In a mains adapter the earth prong enters low, but the earth pin at the back sits high. This part grips the prong and links the two. It carries fault current only.

Depth from the socket face, height from the power slots' middle:
- Prong: 4.67 to 4.83 mm across, centred at −11.9, up to 21.4 deep, through a 5.2 mm window. It is 3.2 longer than the power blades, whose contacts grip at 9.3; earth must touch first.
- Housing: a nearly round room, 8.3 mm wide at depth 6, narrowing to a 7.0 × 7.2 seat at 3.5, centred at −11.8.
- A channel climbs from the room to +6, between depths 21.7 and 29. It is 3.85 wide at 29 and narrows to 3.72 at 21.7. Insulation fills part of it from 22.7 back, below −0.65.
- Pin: 2 × 4 mm on the centre line, starts at 22.6, underside at +1. Nothing may pass 28.05.

Press each side of the prong with at least 4 N. 100,000 a year.

One strip of 0.8 mm half-hard brass C260 does both jobs, formed in a progressive die, so there is no wire and only one weld.

Two leaves, 3.8 mm wide, close to a 4.0 mm throat at depth 8.5. That is 0.8 mm ahead of the power contacts, so with the longer prong earth leads by 4.0 mm. I estimate 14.5 N/mm a leaf, hence 4.9 to 6.0 N over the prong's range, to be tested. The lips open to 5.3 mm, wider than the window, so the prong meets no cut edge.

A floor runs forward under the prong to a U-shaped collar, 5.3 mm inside and 6.9 outside. It guides the prong and centres the contact in the 7.0 mm seat.

The back wall rises as a 3.6 mm wide strip, 2.9 mm² in section, which fits the channel. It then bends rearward under the pin and ends at depth 28.

The part in CadQuery (millimetres):

```python
"""Earth contact."""

from math import atan2, cos, radians, sin, tan
import cadquery as cq

earth_z = -11.9
c14_z = 1
pin_w = 4
earth_offset = 4
earth_strip = (0.8, 0.85)
earth_u = (7, 4, 8.5, 2, 19)  # presses a prong of 4.67 with 5 N a leaf
notch_r = 0.3
base_y = 22.6
tail_end = 28
floor_z, riser_w, collar_ys = -14.55, 3.6, (3.7, 6)
floor_w, floor_ys = 4.6, (7.2, 20)
earth_leaf_w, lip_chamfer = 3.8, 1.2
earth_pin_z = c14_z + earth_offset / 2
earth_leaf_z = floor_z + earth_strip[1] + notch_r


def across(y):
    """The plane across the adapter at depth y; its normal points to the socket face."""
    return cq.Workplane("XZ", origin=(0, y, 0))


def leaf_line(t, bend_r, base_w, throat, throat_y, lip_l, lip_angle):
    """Corner of the base, throat and tip on the middle line of a U's right leaf."""
    corner, flare = (base_w / 2, base_y - t / 2), radians(lip_angle)
    lean = atan2((base_w - throat - t) / 2, corner[1] - throat_y)
    rounding = (bend_r + t / 2) * (cos((flare - lean) / 2) / cos((flare + lean) / 2) - 1)  # what the bend takes off the throat's corner
    x = (throat + t) / 2 - rounding
    return [corner, (x, throat_y), (x + lip_l * sin(flare), throat_y - lip_l * cos(flare))]


def u_line(stock, u):
    leaf = leaf_line(*stock, *u)
    return [(-x, y) for x, y in leaf[::-1]] + leaf


def riser_line():
    """(y, z) along the earth contact: floor, back wall and riser, and the tail under the pin."""
    half = earth_strip[0] / 2
    y, low, high = base_y - half, floor_z - half, earth_pin_z - pin_w / 2 - half
    return [(collar_ys[0], low), (y, low), (y, high), (tail_end, high)]


def collar_line():
    """(x, z) round the U that lines the earth hole."""
    t, bend_r = earth_strip
    x, z = riser_w / 2 + bend_r + t / 2, floor_z - t / 2
    return [(-x, earth_z), (-x, z), (x, z), (x, earth_z)]


def strip(section, points, t, bend_r):
    """The section of a contact strip that is bent along these points."""
    middle = [cq.Vector(x, y) for x, y in points]
    # up one side of the strip and back down the other
    for i, line in enumerate((middle, middle[::-1])):
        ways = [(b - a).normalized() for a, b in zip(line, line[1:])]
        sides = [cq.Vector(way.y, -way.x) * (t / 2) for way in ways]
        start, end = line[0] + sides[0], line[-1] + sides[-1]
        section = section.lineTo(start.x, start.y) if i else section.moveTo(start.x, start.y)
        for n, corner in enumerate(line[1:-1]):
            setback = (bend_r + t / 2) * tan(ways[n].getAngle(ways[n + 1]) / 2)
            a = corner - ways[n] * setback + sides[n]
            b = corner + ways[n + 1] * setback + sides[n + 1]
            section = section.lineTo(a.x, a.y).tangentArcPoint((b.x, b.y), relative=False)
        section = section.lineTo(end.x, end.y)
    return section.close()


def make_earth_contact():
    """Two leaves spring from the back wall; the floor carries a collar that guides the prong and centres the contact."""
    leaves = (
        strip(cq.Workplane("XY", origin=(0, 0, earth_leaf_z)), u_line(earth_strip, earth_u), *earth_strip)
        .extrude(earth_leaf_w)
        .edges("#Z")
        .edges("<Y")
        .chamfer(lip_chamfer)
    )
    riser = strip(cq.Workplane("YZ"), riser_line(), *earth_strip).extrude(riser_w / 2, both=True)
    contact = (
        leaves.union(riser)
        .edges("|Y")
        .filter(lambda e: earth_leaf_z - 0.1 < e.Center().z < earth_leaf_z + earth_leaf_w + 0.1)
        .fillet(notch_r)
    )
    floor = cq.Workplane("XY", origin=(0, floor_ys[0], floor_z)).box(
        floor_w, floor_ys[1] - floor_ys[0], earth_strip[0], centered=(True, False, False)
    ).translate((0, 0, -earth_strip[0]))
    collar = strip(across(collar_ys[1]), collar_line(), *earth_strip).extrude(collar_ys[1] - collar_ys[0])
    return contact.union(floor).union(collar)


result = make_earth_contact()
```
